Two ground rods, 6 mm in diameter, let a microplate carrier shift by 4.5 mm. This part ties their front ends to the carrier, a flat 3 mm steel plate.

Datum: the plate's top face, the centre line between the rods, and the part's own rear face. The rods are at 18 mm either side, 7 mm above the plate, square to the rear face. They must sit tight, without play. The rear face closes against a guide block and stops the shift, so it must be flat round the rods.

A housing wall stands 9 mm in front of the rear face at the forward setting. The plate extends 61 mm to each side.

A full microplate and its holder weigh about 7 N, 75 mm in front of the rear face. Make 300 a year, for indoor bench use.

With 9 mm before the housing wall, the yoke is 8 mm deep, which leaves 1 mm free. That depth is also the rods' seat, so the fit has to do the work: the holes are reamed to 5.98 mm and the 6 mm rods pressed in. The load gives 7 x 75 = 525 N mm, shared by two rods.

A piece of 6061 flat bar, 8 x 60 x 12 mm, needs only sawing and holes. Only its 8 x 12 mm ends are sawn, so the bar's own flat side serves as the stop face. The 12 mm height leaves 2 mm of metal over the rods.

Three 3.4 mm holes run down through the bar for M3 screws into the carrier, at the middle and 26 mm to each side. The outer two lie outside the rods, so they resist the twist of an off-centre plate and clear the press seats by 3.3 mm.

The model, in CadQuery:

```python
"""Yoke. The front is +x, and z = 0 is the carrier plate's top face. x = 0 is the middle of the microplate, so the rear face lies at x = -75."""

import cadquery as cq

PRESS = 0.02
CARRIAGE_W = 27
STAGE_X = 228
RAIL_X = 135
SHIFT = 4.5
SHUTTLE_X = RAIL_X - STAGE_X
YOKE = (8, 60, 12)
YOKE_X = SHUTTLE_X + CARRIAGE_W / 2 + SHIFT
YOKE_HOLES = [(YOKE_X + YOKE[0] / 2, y) for y in (-26, 0, 26)]
SHIFT_RODS = [(-18, 7), (18, 7)]
SHIFT_ROD_D = 6
CLEAR = {2.5: 2.9, 3: 3.4, 4: 4.5}

yoke = cq.Workplane("XY", origin=(YOKE_X + YOKE[0] / 2, 0, 0)).box(*YOKE, centered=(True, True, False))
rods = (
    cq.Workplane("YZ", origin=(YOKE_X, 0, 0))
    .pushPoints(SHIFT_RODS)
    .circle((SHIFT_ROD_D - PRESS) / 2)
    .extrude(YOKE[0])
)
screws = cq.Workplane("XY").pushPoints(YOKE_HOLES).circle(CLEAR[3] / 2).extrude(YOKE[2])

result = yoke.cut(rods).cut(screws)
```
